- Carries a servo motor's rear bearing and its resolver. Datum: the housing's seating face on the axis, z to the rear, mm.
- Housing: bore 88 behind z = 0; four M4 threads on a 74 circle, at 0, 90, 180 and 270°, in ribs that leave 65 free ahead of z = 0. A fifth rib, at 335° on the same circle, carries the earth lug, its screw and a 9 mm washer, which stand behind z = 0.
- Bearing 15 x 35 x 11, z = -27 to -16, free to slide; behind it a spring washer and a 34.8 shim end at z = -13.8. Loads: 228 N radial, 80 N axial.
- Resolver body 36.83 h7, foot at z = -11, turned by hand to set its zero. Two clamps on a 44 circle, M3 screws, seat at z = -10.1.
- A 25 mandrel passes through at assembly.
- Leads must pass from front to rear. A 4.4 x 6.6 socket with 9.5 long ears sits at radius 29, at 45°.
- Ahead of z = -21 only a 54 bore is free; the rotor starts at z = -30.
- 1,500 a year.

Bearing and resolver must share one axis with the housing, so I make one turned piece of 6061. Its spigot, 87.97 mm, and the bearing seat are cut in the same chucking. The resolver's cup follows from the other side.

The hub starts at 43 mm across, which leaves 4 mm of wall round the bearing, and is still under 51 mm where it leaves the 54 mm bore. It widens to 60 mm for the cup. A web 2.8 mm thick, with a 25 mm hole for the mandrel, parts shim and resolver. The resolver stands 6 mm deep in its seat, and two 10 mm pockets take the clamps.

Four windows, 11 mm wide, let the leads through the 3.5 mm flange between its screws. Whichever lies over the earth screw clears its washer by 0.5 mm. At each window the cup has a 7 mm slot. The socket fits any of them, so the shield can be screwed in at any quarter turn.

The part in FreeCAD (millimetres):

```python
"""Rear shield. A cup that carries the rear bearing and the resolver. Origin: the middle of the face that seats on the housing's ribs."""

import math
import FreeCAD as App
import Part
from FreeCAD import Vector

EDGE = 0.5  # broken edges and lead-ins
LEAD_IN = 1  # where the bearing goes in
SPIGOT_PLAY = 0.03
SEAT_PLAY = 0.01  # H6 on a bearing's outer ring and on the resolver
PITCH = {2.5: 0.45, 3: 0.5, 4: 0.7, 5: 0.8, 6: 1}
CLEARANCE = {4: 4.5, 5: 5.5}
BORE_D = 88
SCREW_M = 4
RIB_R = 37
RIB_ANGLES = (0, 90, 180, 270)
REAR_BEARING = (15, 35, 11)
REAR_BEARING_Y = 71
WAVE_Y = REAR_BEARING_Y + REAR_BEARING[2]
WAVE_HIGH = 1.7
SHIM_ID = 25
SHIM_T = 0.5
SHIM_Y = WAVE_Y + WAVE_HIGH
REAR_SEAT_Y, REAR_FLANGE_T = 98, 3.5
HUB_Y, HUB_D, CONE_Y, CUP_OD, CUP_ID = 70, 43, 85, 60, 55
WINDOW_R, WINDOW_W, WINDOW_ARC, WINDOWS = 36.5, 11, 42, 4
LEAD_SLOT_W = 7
RESOLVER_Y = 87
RESOLVER_D = 36.83
RESOLVER_SEAT = 6
CLAMP_STEP, CLAMP_POCKET = 0.9, 10  # each clamp lies in a pocket whose floor is this far above the resolver's foot
CUP_FLOOR_Y = RESOLVER_Y + RESOLVER_SEAT
CLAMP_Y = RESOLVER_Y + CLAMP_STEP
CLAMP_PCD = 44
CLAMP_M = 3
CLAMP_THREAD = 8


def polar(r, angle, z=0):
    return Vector(r * math.cos(math.radians(angle)), r * math.sin(math.radians(angle)), z)


WINDOW_ANGLES = [(n + 0.5) * 360 / WINDOWS for n in range(WINDOWS)]


def broken(profile):
    """A turned outline of (diameter, z) corners; a third number chamfers that corner."""
    points = []
    for n, (d, z, *size) in enumerate(profile):
        if not size:
            points.append((d, z))
            continue
        for other in (profile[n - 1], profile[(n + 1) % len(profile)]):
            share = size[0] / math.hypot((other[0] - d) / 2, other[1] - z)
            points.append((d + (other[0] - d) * share, z + (other[1] - z) * share))
    return points


def half_section(profile):
    """The face that is revolved about Z."""
    points = [Vector(d / 2, 0, z) for d, z in broken(profile)]
    return Part.Face(Part.makePolygon(points + points[:1]))


def hole(r, depth, top):
    """A cylinder that goes down from the middle of its top."""
    return Part.makeCylinder(r, depth, top - Vector(0, 0, depth))


def arc_slot(middle):
    """A window with round ends, as deep as the flange."""
    start, end = middle - WINDOW_ARC / 2, middle + WINDOW_ARC / 2
    inner, outer = WINDOW_R - WINDOW_W / 2, WINDOW_R + WINDOW_W / 2
    start_tip = polar(WINDOW_R, start) + polar(WINDOW_W / 2, start - 90)
    end_tip = polar(WINDOW_R, end) + polar(WINDOW_W / 2, end + 90)
    arcs = [
        Part.Arc(polar(outer, start), polar(outer, middle), polar(outer, end)),
        Part.Arc(polar(outer, end), end_tip, polar(inner, end)),
        Part.Arc(polar(inner, end), polar(inner, middle), polar(inner, start)),
        Part.Arc(polar(inner, start), start_tip, polar(outer, start)),
    ]
    return Part.Face(Part.Wire([a.toShape() for a in arcs])).extrude(Vector(0, 0, REAR_FLANGE_T))


def drilled_depth(m, thread):
    return thread + 2 * PITCH[m]


def tapped(m, thread, top):
    """The cutters of a blind tapped hole."""
    return [hole(m / 2, thread, top), hole((m - PITCH[m]) / 2, drilled_depth(m, thread), top)]


HUB_Z, CLAMP_Z, REAR_SEAT_D = HUB_Y - REAR_SEAT_Y, CLAMP_Y - REAR_SEAT_Y, REAR_BEARING[1] + SEAT_PLAY
FLOOR_Z, RESOLVER_Z, CUP_FLOOR_Z = SHIM_Y + SHIM_T - REAR_SEAT_Y, RESOLVER_Y - REAR_SEAT_Y, CUP_FLOOR_Y - REAR_SEAT_Y
REAR_OUTSIDE = [(HUB_D, HUB_Z), (CUP_OD, CONE_Y - REAR_SEAT_Y), (CUP_OD, 0), (BORE_D - SPIGOT_PLAY, 0, EDGE), (BORE_D - SPIGOT_PLAY, REAR_FLANGE_T)]
REAR_CUP = [(CUP_ID, REAR_FLANGE_T), (CUP_ID, CUP_FLOOR_Z), (RESOLVER_D + SEAT_PLAY, CUP_FLOOR_Z, EDGE), (RESOLVER_D + SEAT_PLAY, RESOLVER_Z), (SHIM_ID, RESOLVER_Z)]
REAR_BORE = [(REAR_SEAT_D + 2 * LEAD_IN, HUB_Z), (REAR_SEAT_D, HUB_Z + LEAD_IN), (REAR_SEAT_D, FLOOR_Z), (SHIM_ID, FLOOR_Z)]

shield = half_section(REAR_OUTSIDE + REAR_CUP + REAR_BORE[::-1]).revolve(Vector(0, 0, 0), Vector(0, 0, 1), 360)
for middle in WINDOW_ANGLES:
    shield = shield.cut(arc_slot(middle))
# the resolver's socket sits in whichever slot comes to lie at the housing's 45°
lead_slot = Part.makeBox(WINDOW_W, LEAD_SLOT_W, REAR_FLANGE_T - CUP_FLOOR_Z, Vector((CUP_OD - WINDOW_W) / 2, -LEAD_SLOT_W / 2, CUP_FLOOR_Z))
for middle in WINDOW_ANGLES:
    shield = shield.cut(lead_slot.rotated(Vector(0, 0, 0), Vector(0, 0, 1), middle))
for a in RIB_ANGLES:
    shield = shield.cut(hole(CLEARANCE[SCREW_M] / 2, REAR_FLANGE_T + 2, polar(RIB_R, a, REAR_FLANGE_T + 1)))
for a in (0, 180):
    shield = shield.cut(hole(CLAMP_POCKET / 2, CUP_FLOOR_Z - CLAMP_Z, polar(CLAMP_PCD / 2, a, CUP_FLOOR_Z)))
    for cutter in tapped(CLAMP_M, CLAMP_THREAD, polar(CLAMP_PCD / 2, a, CLAMP_Z)):
        shield = shield.cut(cutter)

result = shield.removeSplitter()
Part.show(result)
```
